Two a year are wanted of this rail, which forms the long side of a fighting robot's frame and carries two wheel gearmotors. Left and right are the same part.

Measure from the middle of the outer face: x along, y up, z inward. It fits between end rails at x ±130 and is 35 high.

Each gearbox, 31 in diameter, bears at z = 5.5 on x ±99, y 0. It has a 12 mm pilot and four M3 threads on a 22 circle, at 45°. Stall torque is 1 N m. A wheel hub flange, 20 in diameter, turns 1 mm outside the rail on the same axis.

Outside, a spacer takes M5 screws at x ±26 and ±52 and 4 mm dowels at x ±42.5, all at y 6.25. A switch key, under 6 mm, passes at x 52, y -6.5.

End rails bring M5 screws at y 0 and ±11.5, z 5. M3 screws enter the bottom at x ±39 and the top at x ±86, z 2.75. Keep it light.

The gearbox face sets the web at 5.5 mm. The end screws need more metal round them, so the last 13 mm at each end is 10 mm thick, with M5 threads 9 mm deep. That still leaves 2.5 mm beside the 31 mm gearbox.

Only 1 mm separates the rail from the wheel hub's flange, and the gearbox screws lie partly behind it. Their heads are therefore countersunk flush. Stall torque puts 1 / 0.011 / 4 = 23 N on each screw, which is little.

The rail is milled from 6061, mostly from its two faces; the threads in ends and edges follow in a drill jig. Three pockets on the inside, 28 mm high and 3.5 mm deep, save mass and leave 2 mm skins. They stop short of the spacer screws, the dowels and the M3 threads, which keep the full web. The dowels are pressed in here. The key hole is in both rails, so one part serves either side.

CAD program (build123d, mm):

```python
"""Side rail. x along it, y up, z inward."""

import math
from build123d import *

UP = (Align.CENTER, Align.CENTER, Align.MIN)
SIDES = (1, -1)
PITCH = {3: 0.5, 4: 0.7, 5: 0.8, 6: 1.0, 8: 1.25}
CLEAR = {3: 3.4, 4: 4.5, 5: 5.5, 6: 6.6}
SUNK_HEAD = {3: 6.72, 4: 8.96}  # ISO 10642
LEAD_IN = 0.5
DOWEL_D = 4
DOWEL_PRESS = -0.02
AXLE_Z = 25.5  # height of the wheel axles, and of the middle of every rail
RAIL_H = 35
HALF_LENGTH = 130  # to the end rails' inner faces
AXLE_Y = 99
SCREW_PITCH = 11.5  # between the screws in a rail's end
END_TAP = 9  # depth of the M5 threads in the rails' ends
STEP_R = 2  # root of every milled step
POCKET_H, POCKET_R = 28, 4.5  # the pockets that bring the robot under its weight limit
PAN_TAP = 6.5  # depth of the M3 threads for pan and covers
SIDE_T, SIDE_WEB, SIDE_BOSS = 10, 5.5, 13
SIDE_POCKETS = [(0, 41)] + [(s * 70, 25) for s in SIDES]
SIDE_POCKET_DEPTH = 3.5
SIDE_PAN_Y, SIDE_COVER_Y = 39, 86
GUARD_H = 25
SPACER_T = 12.5
SPACER_PITCH = 26
SPACER_RISE = (GUARD_H - SPACER_T) / 2  # of its middle above the axles
SPACER_SCREWS = [k * SPACER_PITCH for k in (-2, -1, 1, 2)]
GUARD_SCREWS = [SPACER_SCREWS[0], SPACER_SCREWS[-1]]  # they hold the wheels' guard to the spacer, from outside; none enters this rail
GUARD_DOWELS = [s * 42.5 for s in SIDES]
SWITCH_Y, SWITCH_Z, KEY_HOLE_D = 52, 19, 6  # the main switch's long key passes guard and side rail, 30 below the teeth
GEARBOX_PILOT_D = 12
GEARBOX_PCD = 22
GEARBOX_SCREWS = [(a * GEARBOX_PCD / math.sqrt(8), b * GEARBOX_PCD / math.sqrt(8)) for a in SIDES for b in SIDES]


def at(point, z, x=None):
    """The place at a point with its z, and if given its x, pointing those ways."""
    return Location(Plane(point, x_dir=x, z_dir=z))


def drill_depth(size, depth):
    """The tap drill goes two pitches past the thread."""
    return depth + 2 * PITCH[size]


def tap(holes, size, depth):
    """Blind threads; each hole is its mouth and its way into the metal."""
    with Locations(*[at(mouth, way) for mouth, way in holes]):
        Cylinder(size / 2, depth, align=UP, mode=Mode.SUBTRACT)
        Cylinder((size - PITCH[size]) / 2, drill_depth(size, depth), align=UP, mode=Mode.SUBTRACT)


def sink(holes, size):
    """Countersinks for ISO 10642 heads."""
    with Locations(*[at(mouth, way) for mouth, way in holes]):
        Cone(SUNK_HEAD[size] / 2, size / 2, (SUNK_HEAD[size] - size) / 2, align=UP, mode=Mode.SUBTRACT)


def pockets(z, rows, height, radius=POCKET_R):
    with BuildSketch(Plane.XY.offset(z)) as sketch:
        for x, long in rows:
            with Locations((x, 0)):
                RectangleRounded(long, height, radius)
    return sketch.sketch


def rims(part, d, z):
    """The round edges of a diameter at a height."""
    return part.edges().filter_by(GeomType.CIRCLE).filter_by(lambda e: abs(e.radius - d / 2) < 1e-3 and abs(e.arc_center.Z - z) < 1e-3)


SIDE_END_TAPS = [((s * HALF_LENGTH, k * SCREW_PITCH, SIDE_T / 2), (-s, 0, 0)) for s in SIDES for k in (1, 0, -1)]
SIDE_PAN_TAPS = [((s * SIDE_PAN_Y, -RAIL_H / 2, SIDE_WEB / 2), (0, 1, 0)) for s in SIDES]
SIDE_MOTOR_HOLES = [(s * AXLE_Y + x, y) for s in SIDES for x, y in GEARBOX_SCREWS]
SIDE_COVER_TAPS = [((s * SIDE_COVER_Y, RAIL_H / 2, SIDE_WEB / 2), (0, -1, 0)) for s in SIDES]
SPACER_HOLES, GUARD_HOLES, GUARD_DOWEL_HOLES = ([(x, SPACER_RISE) for x in row] for row in (SPACER_SCREWS, GUARD_SCREWS, GUARD_DOWELS))
KEY_HOLES = [(SWITCH_Y, SWITCH_Z - AXLE_Z)]


def bossed_bar(half, web, thick, boss):
    """The plan of a rail that is milled thin between its ends."""
    with BuildSketch(Plane.XZ) as plan:
        Rectangle(2 * half, thick, align=(Align.CENTER, Align.MIN))
        with Locations((0, web)):
            Rectangle(2 * (half - boss), thick, align=(Align.CENTER, Align.MIN), mode=Mode.SUBTRACT)
        fillet([v for v in plan.vertices() if abs(v.Y - web) < 1e-3], STEP_R)
    return plan.sketch


with BuildPart() as rail:
    extrude(bossed_bar(HALF_LENGTH, SIDE_WEB, SIDE_T, SIDE_BOSS), amount=RAIL_H / 2, both=True)
    extrude(pockets(SIDE_WEB, SIDE_POCKETS, POCKET_H), amount=-SIDE_POCKET_DEPTH, mode=Mode.SUBTRACT)
    with Locations(*[(s * AXLE_Y, 0) for s in SIDES]):
        Hole(GEARBOX_PILOT_D / 2)
    chamfer(rims(rail, GEARBOX_PILOT_D, SIDE_WEB), LEAD_IN)
    with Locations(*SIDE_MOTOR_HOLES):
        Hole(CLEAR[3] / 2)
    sink([((x, y, 0), (0, 0, 1)) for x, y in SIDE_MOTOR_HOLES], 3)
    for holes, d in ((SPACER_HOLES, CLEAR[5]), (GUARD_DOWEL_HOLES, DOWEL_D + DOWEL_PRESS), (KEY_HOLES, KEY_HOLE_D)):
        with Locations(*holes):
            Hole(d / 2)
    tap(SIDE_END_TAPS, 5, END_TAP)
    tap(SIDE_PAN_TAPS + SIDE_COVER_TAPS, 3, PAN_TAP)

result = rail.part
```
